A 140 x 310 mm stripper plate carries loose pieces that this cover must trap from behind: punch heels pushing up to 1 kN, insert lugs, and the 20 mm collars of 16 mm guide pins. Behind it is a gap that closes to 1.5 mm each stroke. Positions (x, y) are from the centre, seen from behind.

- M8 threads in the stripper: (±37; ±54), (±58; 47, -56).
- Passing through: pins (±49; 120, -100); 10 mm bolts (±37; 0, ±142); 3 mm shanks (8.5; 112, 96), (-7.4, 112).
- Punches passing, x by y: 0.5 to 4 by 62 to 66; 4.2 to 7 by 48.8 to 55.2; 0.7 to 4.5 by 24.8 to 31.2; -2.3 to 1 by 8.8 to 15.2; -10.3 to -2 by -40.2 to -31.8.
- Pilot springs, 4 mm, standing 7 mm out of the stripper: (8.5; 104, 40, 0, -24, -104, -144).
- Eight 18 mm springs press on its back, 435 N each: (±24; ±28, ±112).
- To be trapped, x by y: punches with their heels, -0.7 to 6.2 by -59 to -53 and by -83 to -77; lugs, 8 by 4 mm, around (0; 122, 88, 74, -45).
- Vents through the stripper, 4.5 mm, to stay open to the gap: (±44; 41, -14, -76, -129), (±35; 80, -85), (±28, 130), (±31, 65).

It comes off for service. 20 a year.

Heels and springs hammer on small spots, so this cover is O1 at 52 HRC, ground flat. It is 10 mm thick: the pilot springs need pockets 7 mm deep, and 3 mm is left as their floor.

The gap behind closes to 1.5 mm, so no screw head may stand up. Eight countersunk M8 screws sit in 18 mm countersinks.

Pin holes are 17 mm, which pass the 16 mm pins and hold their 20 mm collars. Bolts get 10.5 mm and round shanks 4 mm. The shaped punches pass through plain rectangles 0.3 mm larger all round, because the stripper does the guiding and a second guide would only fight it. Those five are cut by wire after hardening; the rest is milled and drilled soft.

Two shallow notches in the long edges, 20 mm long and 2 mm deep, give a lever a hold when the stripper is taken off.

A cover without vents would shut all sixteen of the stripper's. So it has a 4.5 mm through hole at each of them, drilled soft; the tightest, at (±31, 65), leave 1.3 mm to a countersink.

The model, in CadQuery:

```python
"""Stripper backing.

The origin is the plate's centre, with z = 0 on the face that lies on the stripper; the countersinks open at the back.
"""

import cadquery as cq


def pairs(x, *ys):
    """Places on both sides of the plate's long middle line."""
    return [(side * x, y) for y in ys for side in (-1, 1)]


CLEAR = {3: 3.4, 4: 4.5, 8: 9}
CSINK_D = 18
BREAK = 0.3  # on the plates' edges
PLATE_W, PLATE_L = 140, 310
STRIPPER_BACK_T = 10
PRY_Y, PRY_L, PRY_W, PRY_DEEP = -27, 20, 8, 2
PINS = pairs(49, 120, -100)
FEED = 8
RELIEF = 0.3
CARRIER_X, PIERCE_Y, SENSE_Y = 8.5, 14 * FEED, 12 * FEED
TIP_X, TAB_Y = -9, -4.5 * FEED  # the tab punch's step, and its middle
PILOT_HOLE, DETENT_HOLE = 1.5, 1.3
PIERCED = {(CARRIER_X, PIERCE_Y): PILOT_HOLE, (-7.4, PIERCE_Y): DETENT_HOLE}
PILOTS = [(CARRIER_X, n * FEED) for n in (13, 5, 0, -3, -13, -18)]
SENSOR = (CARRIER_X, SENSE_Y)
BARREL_X = (0.8, 6.2)
PUNCHES = {  # station, and half the section as (x, half width), from the side of the heel
    "Coining punch": (8 * FEED, [(0.5, 2), (4, 2)]),
    "Link punch": (6.5 * FEED, [(7, 3.2), (6, 3.2), (6, 0.6), (4.2, 0.6)]),
    "Wing punch": (3.5 * FEED, [(4.5, 3.2), (3.5, 3.2), (3.5, 1.2), (0.7, 1.2)]),
    "Neck punch": (1.5 * FEED, [(1, 3.2), (-0.5, 3.2), (-0.5, 1.8), (-2.3, 1.8)]),
    "Tab punch": (TAB_Y, [(-10.3, 4.2), (TIP_X, 4.2), (TIP_X, 3.2), (-8.4, 2.6), (-2, 2.6)]),
    "Prebend punch": (-7 * FEED, [(x, 3) for x in BARREL_X]),
    "Bend punch": (-10 * FEED, [(x, 3) for x in BARREL_X]),
}
TRIMS = ["Link punch", "Wing punch", "Neck punch", "Tab punch"]
HELD = ["Coining punch", *TRIMS]  # these pass through the cover
SHANK_D = 3
PILOT_SEAT = 4.5
PILOT_POCKET = 7
VENT_D = 4.5
VENTS = pairs(44, -129, -76, -14, 41) + pairs(35, -85, 80) + pairs(28, 130) + pairs(31, 65)  # they carry on the stripper's
BOLTS = pairs(37, 142, 0, -142)
STRIPPER_SCREWS = pairs(37, 54, -54) + pairs(58, 47, -56)
BOLT_HOLE = 10.5
PIN_HOLE = 17
ON_FLOOR = (True, True, False)


def relief(name):
    """The opening that lets a punch pass freely."""
    y, half = PUNCHES[name]
    xs, widths = zip(*half)
    return (
        cq.Workplane("XY")
        .box(max(xs) - min(xs) + 2 * RELIEF, 2 * (max(widths) + RELIEF), STRIPPER_BACK_T, centered=ON_FLOOR)
        .edges("|Z")
        .fillet(0.5)
        .translate(((min(xs) + max(xs)) / 2, y, 0))
    )


def plate_blank(thickness):
    return (
        cq.Workplane("XY")
        .box(PLATE_W, PLATE_L, thickness, centered=ON_FLOOR)
        .edges("|Z")
        .chamfer(BREAK)
        .faces("|Z")
        .edges()
        .chamfer(BREAK)
    )


pry_notches = (
    cq.Workplane("XY", origin=(0, 0, STRIPPER_BACK_T - PRY_DEEP))
    .pushPoints(pairs(PLATE_W / 2, PRY_Y))
    .box(2 * PRY_W, PRY_L, PRY_DEEP, centered=ON_FLOOR)
    .edges("|Z")
    .fillet(3.5)
)
pilot_pockets = cq.Workplane("XY").pushPoints(PILOTS).circle(PILOT_SEAT / 2).extrude(PILOT_POCKET)

plate = (
    plate_blank(STRIPPER_BACK_T)
    .faces(">Z")
    .workplane(origin=(0, 0, 0))
    .pushPoints(STRIPPER_SCREWS)
    .cskHole(CLEAR[8], CSINK_D, 90)
    .pushPoints(BOLTS)
    .hole(BOLT_HOLE)
    .pushPoints(PINS)
    .hole(PIN_HOLE)
    .pushPoints([*PIERCED, SENSOR])
    .hole(SHANK_D + 1)
    .pushPoints(VENTS)
    .hole(VENT_D)
    .cut(pilot_pockets)
)
for name in HELD:
    plate = plate.cut(relief(name))

result = plate.cut(pry_notches)
```
